This cam pushes a spring-loaded rod down. 80 a year, in a dry hull.

Datum: the servo horn's face, z = 0, on the cam's axis; look at the cam from the side away from the servo.
- Horn: 8 mm boss, 2 high; M2 threads every 45° on a 16 mm circle.
- Two bearings, 20 × 27 × 4, at z = 0.5 and z = 9, are to carry the cam.
- The rod's roller, 8 mm diameter, spans z = 14.5 to 19.5. At rest its centre is 9 mm left of the axis and 5.5 mm below it. The rod itself slides at z = 39, in an acetal sleeve 42 mm long.
- A guard leaves a radius of 40.8 mm, and ends at z = 20.

Turning anticlockwise by 350°, the cam moves the roller 37 mm straight down. In the first 40° it must not touch it, because a released rod flies back to rest and stops on its own buffer. The spring pushes with 117 N at first, rising evenly to 189 N. Beyond that, the rod must push down with 20 N over the whole travel. The servo is rated 1.3 N m.

The servo's rating decides the curve. A rise of 37 mm spread over 310° averages 6.8 mm per radian. I make it 17 % steeper at the start, where the spring is weak, and 17 % flatter at the end. The torque then stays at or below about 1.2 N m before friction: it is highest after 26 mm of travel, at (168 + 20) N × 6.45 mm = 1.21 N m, and ends at (189 + 20) N × 5.7 mm = 1.19 N m. That leaves only 0.09 N m of the servo's rating for friction, and the rod's sleeve takes more. The roller pushes 22 mm beside the rod's axis, so each end of the sleeve bears 22 / 42 = 0.52 of the roller's force. With a friction coefficient of 0.2, that force grows from 188 N to 188 N / (1 − 2 × 0.2 × 0.52) = 237 N, and the torque to about 1.5 N m. This misses the servo's rating, and no other curve would cure it: even a perfectly level torque would be 1.18 N m before friction. The drive needs a servo rated 2 N m, and the cam's bore and screw holes must then follow its horn.

The cam is milled in one piece from 7075 and hard anodised where the roller runs. Its hub is 20 mm across and 13 mm long, a light press in both bearings, with a 22 mm shoulder behind the second. So the horn feels no side load.

The snail plate is 5.5 mm thick, from z = 13.5 to 19, and meets 4.5 mm of the roller's width. Three windows lighten its wide side. Three sunk M2 screws hold the cam to the horn; a fourth would lie where the curve comes closest to the axis. There a notch leaves the resting roller free.

CAD program (CadQuery, mm):

```python
"""Mirrored cam."""

from math import cos, radians, sin
import cadquery as cq

BEARINGS = {"6704": (20, 27, 4, 22.3), "6802": (15, 24, 5, 17.9), "6803": (17, 26, 5, 19.9), "6805": (25, 37, 7, 28.8)}
LEAD_IN = 0.4
SHAFT_FIT = 0.012
STROKE = 37
ROLLER = (8, 5)
ROLLER_DROP = 5.5
CAM_OFFSET = 9
CAM_TURN = 350
CAM_IDLE = 40
CAM_EASE = 0.17
CAM_HUB, CAM_SHOULDER, CAM_T, CAM_WINDOWS = 13, (22, 0.5), 5.5, [(150, 17, 9), (197, 20.5, 14), (245, 24.5, 18)]  # angle, radius, diameter
HORN_BOSS = 8
HORN_PCD = 16


def on_circle(pcd, count=4, start=45):
    return [(pcd / 2 * cos(radians(start + 360 * k / count)), pcd / 2 * sin(radians(start + 360 * k / count))) for k in range(count)]


CAM_SCREWS = on_circle(HORN_PCD, 4, 0)[1:]


def cam_lift(turn):
    """The rod's travel after so many degrees. It is steeper at first, where the spring is weaker, so the torque stays even."""
    share = (turn - CAM_IDLE) / (CAM_TURN - CAM_IDLE)
    return STROKE * share * (1 + CAM_EASE * (1 - share))


def cam_point(turn):
    """Where the roller, which runs down beside the cam's axis, touches the cam after so many degrees."""
    def roller(turn):
        x, y, a = CAM_OFFSET, -ROLLER_DROP - cam_lift(turn), radians(turn)
        return cq.Vector(x * cos(a) - y * sin(a), x * sin(a) + y * cos(a), 0)

    travel = (roller(turn + 0.01) - roller(turn - 0.01)).normalized()
    return roller(turn) + cq.Vector(-travel.y, travel.x, 0) * (ROLLER[0] / 2)


def snail_outline(tip=1):
    """The spiral and its notch, with the tip rounded."""
    spiral = cq.Edge.makeSpline([cam_point(turn) for turn in range(CAM_IDLE - 12, CAM_TURN + 4, 5)])
    start, end = spiral.startPoint(), spiral.endPoint()
    corner = cq.Vector(end.x, -2.5, 0)

    def tip_centre(share):
        along = spiral.tangentAt(share)
        return spiral.positionAt(share) + cq.Vector(-along.y, along.x, 0) * tip

    # the tip's arc touches the spiral where its centre lies one radius from the notch's straight side
    low, high = 0.95, 1.0
    for _ in range(40):
        share = (low + high) / 2
        if tip_centre(share).x < end.x - tip:
            low = share
        else:
            high = share
    centre, leave = tip_centre(share), spiral.positionAt(share)
    land = cq.Vector(end.x, centre.y, 0)
    middle = centre + (leave + land - centre * 2).normalized() * tip

    return cq.Wire.assembleEdges(
        [
            spiral.trim(spiral.paramAt(0), spiral.paramAt(share)),
            cq.Edge.makeThreePointArc(leave, middle, land),
            cq.Edge.makeLine(land, corner),
            cq.Edge.makeTangentArc(start, spiral.tangentAt(0) * -1, corner),
        ]
    )


def make_cam():
    """A snail on the servo's horn. Its hub runs in two 6704, so that the servo gives torque only. At rest its notch lies so far above the roller that only the buffer stops the rod."""
    seat, (shoulder, step) = (BEARINGS["6704"][0] + SHAFT_FIT) / 2, CAM_SHOULDER
    back = CAM_HUB + step

    snail = cq.Workplane("XY").add(snail_outline()).toPending()
    for angle, radius, d in CAM_WINDOWS:
        snail = snail.moveTo(radius * cos(radians(angle)), radius * sin(radians(angle))).circle(d / 2)
    snail = snail.extrude(CAM_T).translate((0, 0, back))

    return (
        cq.Workplane("XY")
        .circle(seat)
        .extrude(CAM_HUB)
        .faces("<Z")
        .edges()
        .chamfer(LEAD_IN)
        .faces(">Z")
        .workplane()
        .circle(shoulder / 2)
        .extrude(step)
        .union(snail)
        .faces("<Z")
        .workplane()
        .hole(HORN_BOSS, CAM_HUB - 2)
        .faces(">Z")
        .workplane()
        .pushPoints(CAM_SCREWS)
        .cboreHole(2.2, 4, step + CAM_T)
    )


result = make_cam().mirror("YZ")
```
